- Keeps the inner rings of two small ball bearings apart on a gear shaft in a robot's wrist.
- Shaft: 10.01 mm where the bearings sit, turning at up to 390 rpm.
- Bearings: 10 × 26 × 8 mm, with inner rings about 15 mm across. Measured from the upper bearing's lower face, the lower bearing begins at 30 mm.
- Round them: a fixed sleeve with a 23 mm bore, whose own ledge holds the outer rings 30 mm apart.
- Load: a bevel gear above pushes down through the inner rings with up to 140 N.
- It runs in grease and is never adjusted.
- 300 a year.

Length is the size that counts. The outer rings are held 30 mm apart, so the inner rings must be too, or the two bearings would be loaded against each other. The spacer is a plain turned sleeve, 30 mm long.

The bore is 10.2 mm. It slides over the 10.01 mm shaft without a fit of its own, and the bearings do the centring.

The outside is 14 mm. That stays within the 15 mm inner rings, so it cannot touch a shield or an outer ring, and it leaves 4.5 mm to the fixed sleeve.

Inside the 0.3 mm chamfers each end still has about 49 mm² of face. 140 N over that is just under 3 MPa, which is nothing for C45. Steel also keeps the same length as the steel shaft when the wrist warms up.

CAD program (FreeCAD, mm):

```python
"""Bearing spacer."""

import FreeCAD as App
import Part
from FreeCAD import Vector


def half_section(*steps):
    """A turned profile, anticlockwise, from corners (d, z) or (d, z, chamfer)."""
    points = []
    for k, (d, z, *chamfer_size) in enumerate(steps):
        here = Vector(d / 2, 0, z)
        near = [Vector(s[0] / 2, 0, s[1]) for s in (steps[k - 1], steps[(k + 1) % len(steps)])]
        points += [here + (n - here).normalize() * chamfer_size[0] for n in near] if chamfer_size else [here]
    return points


def lathed(profile):
    return Part.Face(Part.makePolygon(profile + [profile[0]]))


BEARINGS = {"6813": (65, 85, 10), "6901": (12, 24, 6), "62200": (10, 30, 14), "6000": (10, 26, 8), "6201": (12, 32, 10), "RB6013": (60, 90, 13)}  # bore, outside, width
MITRE_BACK = 21
SIDE_BEARINGS = (-MITRE_BACK, -59)  # their upper faces


def turned_piece(profile):
    return lathed(profile).revolve(Vector(0, 0, 0), Vector(0, 0, 1), 360)


SPACER_AT = MITRE_BACK + BEARINGS["6000"][2]
SPACER_L = -SIDE_BEARINGS[1] - SPACER_AT
SPACER = half_section((10.2, 0, 0.3), (14, 0, 0.3), (14, SPACER_L, 0.3), (10.2, SPACER_L, 0.3))


def make_bearing_spacer():
    return turned_piece(SPACER)


result = make_bearing_spacer()
Part.show(result)
```
